Background: a small servo's case is closed from below by this part, after motor and circuit board are in. 300,000 a year; damp, vibrating compartment. Datum: middle of the upper rim, x toward the motor, z up, mm.

Requirements:
- Match the case above, 28.6 x 13.2, and locate in its bay: x -10.6 to 0.1, y ±5.4.
- Keep the board, whose underside is at z 1.7, on its ledges.
- Clear the motor (12 across, 10 over its flats, axis at x 6.45, rear face at z -4.2) and stop it backing out by more than 0.5. Its tags, at 4 to each side in x, reach z -4.9.
- Take four 1.4 screws at x ±12.4, y ±4.7, with heads 2.7 across and 1.15 high, seated at z -4.7 and not proud.
- Hold a rubber lead bush at the end away from the motor: neck 4.8 wide, 3.3 deep from the rim, for a 1.2 wall.
- Pass a 29 x 13.5 opening, and reach no lower than z -8.

One ABS moulding can close the case and hold motor, board and bush, so no clips or extra screws are needed.

The shell is 6.0 mm deep with 1.2 mm walls and a 1.1 mm floor. Its inner face is at z -4.9, just where the motor's tags end, so two shallow wells give them 0.2 mm. Seats at z -4.4 under the motor's edge leave it 0.2 mm of play: it can't back out, yet the cover still closes on its rim.

Four lips stand in the corners of the bay with 0.05 mm of play and locate the cover both ways. They end at z 1.5, 0.2 under the board, and so keep it by its ledges.

Corner recesses 1.3 mm deep sink the screw heads. The bush's notch is open at the rim, so the bush slides in with the lead already through it.

The part in build123d (millimetres):

```python
"""Bottom cover."""

from math import radians, tan
from build123d import *

CASE_L, CASE_W, CASE_R = 28.6, 13.2, 1.0
MIDDLE_H = 12.7
BOTTOM_H = 6.0
EDGE_R = 0.5
WALL, ROOF, FLOOR = 1.2, 1.0, 1.1
DRAFT = 0.5
SLOPE = tan(radians(DRAFT))
FIT = 0.05  # play a side where one piece locates another
LEAD_IN = 0.3
ROOM_R = 0.4
CORNER_RECESS, CORNER_DEPTH = 3.5, 1.3
SCREW_INSET = 1.9
SCREW_CLEAR_D = 1.5
SCREW_BOSS_R = 1.8
SCREW_X, SCREW_Y = CASE_L / 2 - SCREW_INSET, CASE_W / 2 - SCREW_INSET
SCREWS = [(i * SCREW_X, j * SCREW_Y) for i in (-1, 1) for j in (-1, 1)]
OUTPUT_CENTRES = 7.0
MOTOR_CENTRES = 6.25
OUTPUT_X = -CASE_L / 2 + 7.5
LONG_PIN_X = OUTPUT_X + OUTPUT_CENTRES
MOTOR_X = LONG_PIN_X + MOTOR_CENTRES
WELL_Z = -0.9
UNDER_DECK = WELL_Z - ROOF
MOTOR_D = 12.0
MOTOR_FLATS = 10.0
MOTOR_L = 15.0
MOTOR_TAG_X = 4.0
TAG_WELL_D = 3.0
TAG_WELL_DEPTH = 0.2
RIB_T = 1.1
BOARD_LIP_L, BOARD_LIP_R = 2.6, 0.45
CLOSING_PLAY = 0.2  # under the motor and the board, so that the bottom cover seats on its rim
INNER_L, INNER_W = CASE_L - 2 * WALL, CASE_W - 2 * WALL
BAY_START, BAY_END = SCREW_BOSS_R - SCREW_X, 0.1  # the board's bay, from the screw bosses to two ribs
BOARD_Z = -11.0
BUSH_R = 0.8
BUSH_NECK_W = 4.8
BUSH_NECK_H = 3.3
HANGING = (Align.CENTER, Align.CENTER, Align.MAX)


def level(z):
    return Plane.XY.offset(z)


def flatted(d, across):
    """A round with two flats."""
    with BuildSketch() as outline:
        Circle(d / 2)
        Rectangle(2 * d, across, mode=Mode.INTERSECT)
    return outline.sketch


def motor_pocket(extra):
    return flatted(MOTOR_D + 2 * (FIT + extra), MOTOR_FLATS + 2 * (FIT + extra))


def room_outline(inset=0.0, boss_r=SCREW_BOSS_R):
    """The room inside the walls, between the four screw bosses."""
    boss = 2 * (SCREW_INSET - WALL + boss_r + inset)
    with BuildSketch() as outline:
        Rectangle(INNER_L - 2 * inset, INNER_W - 2 * inset)
        with GridLocations(INNER_L, INNER_W, 2, 2):
            RectangleRounded(boss, boss, boss_r + inset, mode=Mode.SUBTRACT)
        fillet([v for v in outline.vertices() if min(INNER_L / 2 - abs(v.X), INNER_W / 2 - abs(v.Y)) < inset + FIT], ROOM_R - inset)
    return outline.sketch


def edges_at(part, z):
    return part.edges().filter_by_position(Axis.Z, z - 0.001, z + 0.001).filter_by(Plane.XY)


pad_top = UNDER_DECK - MOTOR_L + MIDDLE_H
motor_seat = pad_top - CLOSING_PLAY
floor = FLOOR - BOTTOM_H
with BuildPart() as cover:
    # Shell, with a recess for a screw head at each corner
    with BuildSketch():
        RectangleRounded(CASE_L, CASE_W, CASE_R)
    extrude(amount=-BOTTOM_H, taper=DRAFT)
    fillet(edges_at(cover, -BOTTOM_H), EDGE_R)
    with BuildSketch(level(-BOTTOM_H)):
        with GridLocations(CASE_L, CASE_W, 2, 2):
            RectangleRounded(2 * CORNER_RECESS, 2 * CORNER_RECESS, CORNER_RECESS - SCREW_INSET)
    extrude(amount=CORNER_DEPTH, mode=Mode.SUBTRACT)

    # Room; the pads over the recesses keep the motor from backing out, and two wells clear its tags
    loft([level(z) * room_outline(-z * SLOPE) for z in (0, pad_top)], ruled=True, mode=Mode.SUBTRACT)
    loft([level(z) * Pos(MOTOR_X, 0) * motor_pocket((z - motor_seat) * SLOPE + FIT) for z in (0, motor_seat)], ruled=True, mode=Mode.SUBTRACT)
    with BuildSketch(level(pad_top)):
        add(room_outline(-pad_top * SLOPE, CORNER_RECESS - SCREW_INSET + RIB_T))
    extrude(amount=floor - pad_top, mode=Mode.SUBTRACT)
    with Locations((MOTOR_X, 0, floor)):
        with GridLocations(2 * MOTOR_TAG_X, 0, 2, 1):
            Cylinder(TAG_WELL_D / 2, TAG_WELL_DEPTH, align=HANGING, mode=Mode.SUBTRACT)

    # Four lips locate it in the corners of the board's bay, and keep the board by its ledges
    lip_top, lip_y = BOARD_Z - CLOSING_PLAY + MIDDLE_H, INNER_W / 2 - FIT
    with BuildSketch() as lips:
        with Locations(((BAY_START + BAY_END) / 2, 0)):
            with GridLocations(BAY_END - BAY_START - 2 * FIT - BOARD_LIP_L, 2 * lip_y - RIB_T, 2, 2):
                RectangleRounded(BOARD_LIP_L, RIB_T, BOARD_LIP_R)
    extrude(amount=lip_top)
    chamfer(edges_at(cover, lip_top), LEAD_IN)
    with BuildSketch():
        with Locations(*[lip.center() for lip in lips.faces()]):
            Rectangle(BOARD_LIP_L + 4 * FIT, RIB_T + 4 * FIT)
    extrude(amount=floor, taper=-DRAFT)

    # Notch for the lead bush, and the screw holes
    with BuildSketch(Plane.YZ.offset(-CASE_L / 2)):
        RectangleRounded(BUSH_NECK_W, 2 * BUSH_NECK_H, BUSH_R / 2)
    extrude(amount=WALL + 2 * FIT, mode=Mode.SUBTRACT)
    with Locations(*[(x, y, 0) for x, y in SCREWS]):
        Cone(SCREW_CLEAR_D / 2, SCREW_CLEAR_D / 2 + BOTTOM_H * SLOPE, BOTTOM_H, align=HANGING, mode=Mode.SUBTRACT)

result = cover.part
```
